The fixed body of a ceiling-hung delta robot holds three arm drives and is hosed down daily. Datum: centre of the top face; x runs out along an arm, y along its shoulder; repeated at 120°. Millimetres.

- Ceiling pads midway between arms: two M12 screws 64 apart, 305 out; 10 mm dowels midway on two. The ceiling frame is open between the pads, and the lid stands up into it.
- Drives enter from above. Axis: x 135, 195 down. Feet rest 107 down, on M8 screws at x 46 and 200, y -76 and -104, with 6 mm dowels at y -90.
- A 100 mm seal sleeve round each axis, y -43 to -62, needs a 3 mm sealant gap.
- Arms swing 46° up to 98° down; rod ends, 230 from the axis, reach y ±58.
- Buffers on M6 studs: x 166, 75 down, facing out and down at 48° from plumb; x 80, 146 down, facing down.
- Four cable and air fittings screw in underneath, not repeated: M16 x 1.5 at x 28, y 0 and y 34; M20 x 1.5 at x -6, y -20; M12 x 1.5 at x -26, y 12. A gasketed lid on top.
- One M4 earth screw inside, not repeated: x 232, y -80, 110 down.
- 180 N m per drive.
- Body within a 720 mm circle; 300 a year.

Three drives need stiff seats inside a shell that drains, so I cast the body in iron with 8 mm walls, over one core. At 300 a year a pattern should cost less than forming and welding this shape.

The body is a bowl 275 mm deep with three lobes, one round each drive. Slots through the rim let the arms rise, and each lobe's face turns away by 28° to let the rod ends pass. The roof between the lobes slopes at 21°, so water runs toward the centre and drips off.

The drives stand on milled pads on solid steps. Their feet's screws are 154 mm apart, so 180 N m loads each pair with 180 / 0.154 = 1,170 N. The sleeve's opening stays as cast, at 106 mm: the next lobe blocks a boring bar, and the sealant takes up the casting's error.

Fittings and lower buffers sit on bosses 3 mm high, so only small faces are milled. The lid seals on a 20 mm flange with 24 M6 threads. Three lugs carry the ceiling screws.

The model, in build123d:

```python
"""Base."""

import math
from functools import cache
from build123d import *

SHOULDER_R, SHOULDER_Z = 135, -195
STOP_ANGLE = -48
DRAFT = 1.5
EDGE = 0.5
PITCH = {3: 0.5, 4: 0.7, 5: 0.8, 6: 1, 8: 1.25, 12: 1.75}
PAD_H = 1.5
BASE_H, BOWL_R, BOWL_TAPER, BASE_EDGE = 275, 290, 3, 22
KNEE_Z, KNEE_ANGLE, KNEE_R, FOOT_R = -202, 33, 60, 40
WALL = 8
FACE_Y, LOBE_X, LOBE_BACK_Y, LOBE_BACK_ANGLE = -42, 48, -168, 42
LOBE_CORNER_R, LOBE_BACK_R, COVE_R = 34, 70, 12
CHEEK_X, CHEEK_ANGLE, CHEEK_R, RIM_BEND_R = 222, 28, 50, 30  # a lobe's face turns away from the rods before it meets the bowl
ROOF_Z, ROOF_R, ROOF_ANGLE, ROOF_BLEND_R = -143, 118, 21, 50
SLOT_X, SLOT_Y, SLOT_FOOT_X, SLOT_ANGLE = 196, 84, 117, 52
SLOT_KNEE_R, SLOT_CORNER_R, SLOT_EDGE_R = 70, 30, 32
BAND_H, BAND_OUT = 41, 8
LUG_ANGLE, LUG_R, LUG_W, LUG_COVE_R, LUG_FOOT_Z = 60, 325, 108, 26, -80
LEDGE_OUT, LEDGE_H, LEDGE_Y = 21, 14, (88, 130)
MOUNT_R, MOUNT_Y, MOUNT_DEPTH, MOUNT_DOWEL = 305, 32, 24, 10
FLANGE_W, FLANGE_Z, LID_THREAD_DEPTH = 20, -22, 12
OPENING_D, OPENING_L = 106, 14  # cored
STEPS, STEP_Y = ((33, 55, -64, 60), (187, 290, -44, 28)), -114  # from x, to x, to y, depth
STEP_PADS, PAD_Y = ((34, 55), (187, 215)), (-113, -66)
FLOOR_SOCKETS = ((28, 0), (28, 34))
FLOOR_THREAD = 16
FLOOR_AIR = (-26, 12)
FLOOR_USER = (-6, -20)
BOSS_H, BOSS_RIM, BOSS_TAPER = 3, 5, 10  # the milled bosses under the roof
STOP_D = 30
STOP_H = 15
STOP_THREAD = 6
STOP_DEPTH = 9
STOP_LEVER, STOP_PAD_Y, STOP_DISH = 110, 42, (34, 6, 55)  # the dish's floor, height and slant
REST_X = 80  # the lower buffer's boss
BASE_EARTH = (232, -80)
EARTH_DEPTH = 6.3
DOWEL_BORE = 6  # H7
LID_SCREW_IN = 12
LID_SCREW_ANGLES = (23, 43, 63, 83, 103)
BLIND_SPARE = 2
SOCKETS = {"power": (32, (36, 0)), "encoder": (25, (-4, 24)), "user": (20, (-4, -22)), "air": (12, (-30, 0)), "vent": (12, (70, 26))}
FOOT_Y = 88
FOOT_HOLE_X = (-89, 65)
FOOT_HOLE_Z = (76, 104)
UP, DOWN = (Align.CENTER, Align.CENTER, Align.MIN), (Align.CENTER, Align.CENTER, Align.MAX)


def tan(angle):
    return math.tan(math.radians(angle))


def polar(radius, angle):
    return radius * math.cos(math.radians(angle)), radius * math.sin(math.radians(angle))


def threefold(points):
    return [tuple(Vector(*p).rotate(Axis.Z, a))[:2] for a in (0, 120, 240) for p in points]


def level(z):
    return Plane.XY.offset(z)


def spots(points, z, up=True):
    return Locations(*[Pos(x, y, z) * Rot(0 if up else 180, 0, 0) for x, y in points])


def nearest(items, *point):
    return items.sort_by_distance(point)[0]


def creases(part):
    """The edges at which two faces meet at an angle."""
    sides = {}
    for face in part.faces():
        for edge in face.edges():
            sides.setdefault(edge, []).append(face)
    return [e for e, f in sides.items() if len(f) == 2 and f[0].normal_at(e @ 0.5).dot(f[1].normal_at(e @ 0.5)) < 0.995]


def thread_room(d, depth, spare=3):
    """A blind thread, with its core hole so many pitches deeper."""
    return round_piece([(d, -depth, 0), (round(d - PITCH[d], 1), -depth - spare * PITCH[d], 0)], edge=0)


def half_section(outside, inside=(), edge=EDGE):
    """Half of a round piece's section, from steps (diameter, from z, to z), with its outer corners chamfered."""
    with BuildSketch() as section:
        for steps, mode in ((outside, Mode.ADD), (inside, Mode.SUBTRACT)):
            for d, z0, z1 in steps:
                with Locations((0, z0)):
                    Rectangle(d / 2, z1 - z0, align=Align.MIN, mode=mode)
        face = section.face()
        corners = [v for v in face.vertices() if v.X > 0
                   and sum(face.is_inside((v.X + a, v.Y + b)) for a in (-0.005, 0.005) for b in (-0.005, 0.005)) == 1
                   and all(e.length > 2.1 * edge for e in face.edges() if e.distance_to(v) < 1e-6)]
        if edge and corners:
            chamfer(corners, edge)
    return Plane.XZ * section.sketch


def round_piece(outside, inside=(), edge=EDGE):
    with BuildPart() as piece:
        revolve(half_section(outside, inside, edge), Axis.Z)
    return piece.part


RIM_Y = (FACE_Y, SLOT_Y + 100 * tan(DRAFT))
STEP_Z = SHOULDER_Z + FOOT_Y
EARTH_Z = STEP_Z - 2 * PAD_H
FOOT_SCREWS = [(SHOULDER_R + x, -z) for x in FOOT_HOLE_X for z in FOOT_HOLE_Z]
FOOT_DOWELS = [(SHOULDER_R + x, -sum(FOOT_HOLE_Z) / 2) for x in FOOT_HOLE_X]
MOUNT_HOLES = threefold([tuple(Vector(MOUNT_R, y).rotate(Axis.Z, LUG_ANGLE))[:2] for y in (-MOUNT_Y, MOUNT_Y)])
MOUNT_DOWELS = [polar(MOUNT_R, LUG_ANGLE + a) for a in (0, 120)]
LID_SCREWS = threefold([*(polar(BOWL_R - LID_SCREW_IN, a) for a in LID_SCREW_ANGLES), (SLOT_X - LID_SCREW_IN, sum(RIM_Y) / 2),
                        (SLOT_X + 16, RIM_Y[0] - LID_SCREW_IN), (SLOT_X + 20, RIM_Y[1] + LID_SCREW_IN)])
FLOOR_HOLES = [*((FLOOR_THREAD, at) for at in FLOOR_SOCKETS), (SOCKETS["air"][0], FLOOR_AIR), (SOCKETS["user"][0], FLOOR_USER)]
BOSS_Z = ROOF_Z - BOSS_H
STOP_SEAT = Pos(SHOULDER_R, 0, SHOULDER_Z) * Rot(0, STOP_ANGLE, 0) * Pos(STOP_LEVER, 0, STOP_PAD_Y + STOP_H) * Rot(180, 0, 0)
REST_SEAT = Pos(REST_X, 0, BOSS_Z) * Rot(180, 0, 0)
BOSSES = [*((STOP_D, at) for at in threefold([(REST_X, 0)])), *((d + 2 * BOSS_RIM, at) for d, at in FLOOR_HOLES)]
OPENING = Pos(SHOULDER_R, FACE_Y + 6, SHOULDER_Z) * Rot(-90, 0, 0)


def rim_outline(out):
    """The plan of the base's rim, moved outward by so much. It follows each lobe's cheek, to let the rod's socket by."""
    back, lobe, side, rim = SLOT_X + out, RIM_Y[0] + out, RIM_Y[1] - out, BOWL_R + out
    bend = Vector(CHEEK_X + out * tan(CHEEK_ANGLE / 2), lobe)
    far = bend + Vector(*polar(BOWL_R / 2, -CHEEK_ANGLE))
    with BuildSketch() as plan:
        Circle(rim)
        with PolarLocations(0, 3):
            Polygon((back, lobe), bend, far, (far.X, side), (back, side), align=None, mode=Mode.SUBTRACT)
        corners = (((back, lobe), max(COVE_R - out, 10)), ((back, side), SLOT_CORNER_R - out), (polar(rim, math.degrees(math.asin(side / rim))), max(BASE_EDGE + out, 11)),
                   (far.normalized() * rim, max(BASE_EDGE + out, 11)), (bend, RIM_BEND_R))
        for corner, radius in corners:
            fillet([nearest(plan.vertices(), *p) for p in threefold([corner])], radius)
    return plan.sketch


@cache
def base_body(inset=0):
    """The three-lobed bowl, standing a little above the top face; with an inset, the room inside it."""
    top, overrun, knee = 20, 92, BOWL_R + KNEE_Z * tan(BOWL_TAPER)
    with BuildPart() as bowl:
        with BuildSketch(Plane.XZ) as profile:
            foot = knee - (BASE_H + KNEE_Z) * tan(KNEE_ANGLE)
            Polygon((-50, -BASE_H), (foot, -BASE_H), (knee, KNEE_Z), (BOWL_R + 60 * tan(BOWL_TAPER), 60), (-50, 60), align=None)
            fillet(nearest(profile.vertices(), foot, -BASE_H), FOOT_R)
            fillet(nearest(profile.vertices(), knee, KNEE_Z), KNEE_R)
            if inset:
                offset(amount=-inset, kind=Kind.INTERSECTION)
            split(bisect_by=Plane.YZ)
        revolve(axis=Axis.Z)
    with BuildPart() as slot:
        with BuildSketch(Plane.XZ.offset(overrun)) as profile:
            bend = (SLOT_X - 1.5, ROOF_Z + (SLOT_X - 1.5 - SLOT_FOOT_X) * tan(SLOT_ANGLE))
            Polygon((SLOT_FOOT_X - 50, ROOF_Z - 50 * tan(SLOT_ANGLE)), (400, ROOF_Z - 50 * tan(SLOT_ANGLE)), (400, 50), (SLOT_X + 1.5, 50), bend, align=None)
            fillet(nearest(profile.vertices(), *bend), SLOT_KNEE_R)
            if inset:
                offset(amount=inset, kind=Kind.INTERSECTION)
        extrude(amount=overrun + SLOT_Y + inset, dir=(0, 1, 0))
        draft(slot.faces().sort_by(Axis.Y)[-1], Plane.XY.offset(-100), DRAFT)
        fillet([e for e in slot.faces().sort_by(Axis.Y)[-1].edges() if e.center().X < SLOT_X + 5 and -200 < e.center().Z < top], SLOT_CORNER_R + inset)
    with BuildPart() as lobe:
        with BuildSketch(Plane.XY.offset(-BASE_H - 20)):
            Polygon((LOBE_X, FACE_Y), (LOBE_X, LOBE_BACK_Y), (LOBE_X + 160, LOBE_BACK_Y - 160 * tan(LOBE_BACK_ANGLE)), (345, -200),
                    (345, FACE_Y - (345 - CHEEK_X) * tan(CHEEK_ANGLE)), (CHEEK_X, FACE_Y), align=None)
            if inset:
                offset(amount=-inset, kind=Kind.INTERSECTION)
        extrude(amount=BASE_H + 20 + top, dir=(0, 0, 1))
        draft(lobe.faces().filter_by(Plane.XY, reverse=True), Plane.XY.offset(SHOULDER_Z), -DRAFT)
        fillet(nearest(lobe.edges(), LOBE_X, FACE_Y, ROOF_Z), LOBE_CORNER_R - inset)
        fillet(nearest(lobe.edges(), LOBE_X, LOBE_BACK_Y, ROOF_Z), LOBE_BACK_R - inset)
        fillet(nearest(lobe.edges(), CHEEK_X, FACE_Y, ROOF_Z), CHEEK_R - inset)
    with BuildPart() as body:
        rim, start = BOWL_R + 20, (ROOF_R - inset * tan(ROOF_ANGLE / 2), ROOF_Z + inset)
        with BuildSketch(Plane.XZ) as profile:
            Polygon((0, start[1]), start, (rim, start[1] + (rim - start[0]) * tan(ROOF_ANGLE)), (rim, top), (0, top), align=None)
            fillet(nearest(profile.vertices(), *start), ROOF_BLEND_R)
        revolve(axis=Axis.Z)
        with PolarLocations(0, 3):
            add(slot.part, mode=Mode.SUBTRACT)
        inner = lambda e: math.hypot((e @ 0.5).X, (e @ 0.5).Y) < rim - 5
        in_lobe = lambda e: any(abs(y + overrun) < 0.1 and x > 0 for x, y in threefold([e @ 0.5]))
        fillet([e for e in creases(body.part) if inner(e) and (e @ 0.5).Z < -BAND_H and not in_lobe(e)], SLOT_EDGE_R - inset)
        with PolarLocations(0, 3):
            add(lobe.part)
        fillet([e for e in creases(body.part) if inner(e) and -BASE_H < (e @ 0.5).Z < top - 1], COVE_R + inset)
        add(bowl.part, mode=Mode.INTERSECT)
        fillet([e for e in creases(body.part) if (e @ 0.5).Z < top - 1], BASE_EDGE - inset)
    return body.part


@cache
def base_outside(stock=0):
    """The bowl with its band, lugs, ledge and bosses, and so much machining stock on the top and the bosses."""
    lean = BAND_H * tan(DRAFT)
    with BuildSketch() as lugs:
        with PolarLocations(0, 3, LUG_ANGLE):
            Rectangle(LUG_R + 1, LUG_W - 2 * lean, align=(Align.MIN, Align.CENTER))
        Circle(LUG_R - lean, mode=Mode.INTERSECT)
    with BuildSketch(level(-BAND_H)) as plan:
        add([rim_outline(BAND_OUT - lean), lugs.sketch])
        for radius, blend in ((LUG_R, 5), (BOWL_R + BAND_OUT, 14)):
            corners = threefold([polar(radius, LUG_ANGLE + side * math.degrees(math.asin(LUG_W / 2 / radius))) for side in (1, -1)])
            fillet([nearest(plan.vertices(), *p) for p in corners], blend)
    with BuildPart() as band:
        extrude(plan.sketch, BAND_H + stock, dir=(0, 0, 1))
        draft(band.faces().filter_by(Plane.XY, reverse=True), level(-BAND_H), -DRAFT)
        fillet(band.faces().sort_by(Axis.Z)[0].edges(), 4)
    with BuildPart() as gusset:
        with BuildSketch(Plane.XZ) as profile:
            root = (BOWL_R + 1, -BAND_H - 3)
            Polygon((BOWL_R - 25, LUG_FOOT_Z), (BOWL_R - 5.5, LUG_FOOT_Z), root, (LUG_R - 5, 0.5 - BAND_H), (LUG_R - 5, -BAND_H / 2), (BOWL_R - 25, -BAND_H / 2), align=None)
            fillet(nearest(profile.vertices(), *root), LUG_COVE_R)
        revolve(axis=Axis.Z, revolution_arc=40)
        with BuildSketch(Plane.XZ.rotated((0, 0, 110))):
            Trapezoid(LUG_W - 8, 100, 90 - 2 * DRAFT, rotation=180, align=(Align.CENTER, Align.MIN))
        extrude(amount=LUG_R + 10, both=True, mode=Mode.INTERSECT)
    with BuildPart() as ledge:
        with BuildSketch(level(-LEDGE_H)) as plan:
            Circle(BOWL_R + LEDGE_OUT)
            with Locations((BOWL_R - 40, LEDGE_Y[0])):
                Rectangle(100, LEDGE_Y[1] - LEDGE_Y[0], align=Align.MIN, mode=Mode.INTERSECT)
            fillet(plan.vertices().sort_by(Axis.X)[-2:], 12)
        extrude(amount=LEDGE_H + stock)
        draft(ledge.faces().filter_by(Plane.XY, reverse=True), Plane.XY, -DRAFT)
        fillet(ledge.faces().sort_by(Axis.Z)[0].edges().sort_by(Axis.X)[1:], 2)
    with BuildPart() as outside:
        add(base_body())
        split(bisect_by=level(-BAND_H / 3), keep=Keep.BOTTOM)
        add(band.part)
        with PolarLocations(0, 3, LUG_ANGLE - 20):
            add(gusset.part)
        add(ledge.part)
        with BuildSketch(level(ROOF_Z + 1)):
            for d, at in BOSSES:
                with Locations(at):
                    Circle(d / 2)
        extrude(amount=-1 - BOSS_H - stock, taper=BOSS_TAPER)
        d, height, slant = STOP_DISH
        with PolarLocations(0, 3):
            with Locations(STOP_SEAT):
                Cone(d / 2, d / 2 + height * tan(slant), height, align=UP, mode=Mode.SUBTRACT)
    return outside.part


@cache
def base_room(stock=0, above=1):
    """The cored room: under the lid's flange, round the drives' steps and out through the shoulder openings"""
    with BuildPart() as bosses:
        for (x0, x1, y1, depth), (left, right) in zip(STEPS, STEP_PADS):
            with BuildSketch(level(STEP_Z - 2 * PAD_H)):
                with Locations((x0, STEP_Y)):
                    RectangleRounded(x1 - x0, y1 - STEP_Y, 8, align=Align.MIN)
            extrude(amount=2 * PAD_H - depth)
            with BuildSketch(level(STEP_Z - 2 * PAD_H)):
                with Locations((left, PAD_Y[0])):
                    RectangleRounded(right - left - 0.5, PAD_Y[1] - PAD_Y[0], 7, align=Align.MIN)
            extrude(amount=2 * PAD_H + stock)
        with Locations(OPENING * Pos(0, 0, -10)):
            Cone(OPENING_D / 2 + 5, OPENING_D / 2 + 14, OPENING_L - 4, align=DOWN)
        with Locations(STOP_SEAT * Pos(0, 0, -2)):
            Cone(6, 24, 14, align=DOWN)
        with Locations(REST_SEAT * Pos(0, 0, -WALL)):
            Cone(7, 12, 9, align=DOWN)
    with BuildPart() as room:
        add(base_body(WALL))
        split(bisect_by=level(FLANGE_Z), keep=Keep.BOTTOM)
        extrude(Pos(0, 0, FLANGE_Z - 1) * rim_outline(-FLANGE_W), 1 - FLANGE_Z + above)
        with PolarLocations(0, 3):
            add(bosses.part, mode=Mode.SUBTRACT)
        with PolarLocations(0, 3):
            with Locations(OPENING):
                Cylinder(OPENING_D / 2, OPENING_L + 10, align=DOWN)
    return room.part


@cache
def make_base():
    with BuildPart() as holes:
        for d, depth, places in ((6, LID_THREAD_DEPTH, spots(LID_SCREWS, 0)), (12, MOUNT_DEPTH, spots(MOUNT_HOLES, 0)), (8, 19, spots(threefold(FOOT_SCREWS), STEP_Z)),
                                 (4, EARTH_DEPTH, spots([BASE_EARTH], EARTH_Z))):
            with places:
                add(thread_room(d, depth))
        with PolarLocations(0, 3):
            with Locations(STOP_SEAT, REST_SEAT):
                add(thread_room(STOP_THREAD, STOP_DEPTH, BLIND_SPARE))
        with spots(MOUNT_DOWELS, 0):
            Cylinder(MOUNT_DOWEL / 2, 16, align=DOWN)
        with spots(threefold(FOOT_DOWELS), STEP_Z):
            Cylinder(DOWEL_BORE / 2, 12, align=DOWN)
        with spots(threefold(FOOT_DOWELS), STEP_Z - 12):
            Cone(0, 2.9, 2.9 / tan(59), align=DOWN)
        for d, at in FLOOR_HOLES:
            with spots([at], BOSS_Z):
                Cylinder(d / 2, BOSS_H + WALL, align=UP)
    with BuildPart() as base:
        add(base_outside())
        add(base_room(), mode=Mode.SUBTRACT)
        add(holes.part, mode=Mode.SUBTRACT)
    return base.part


result = make_base()
```
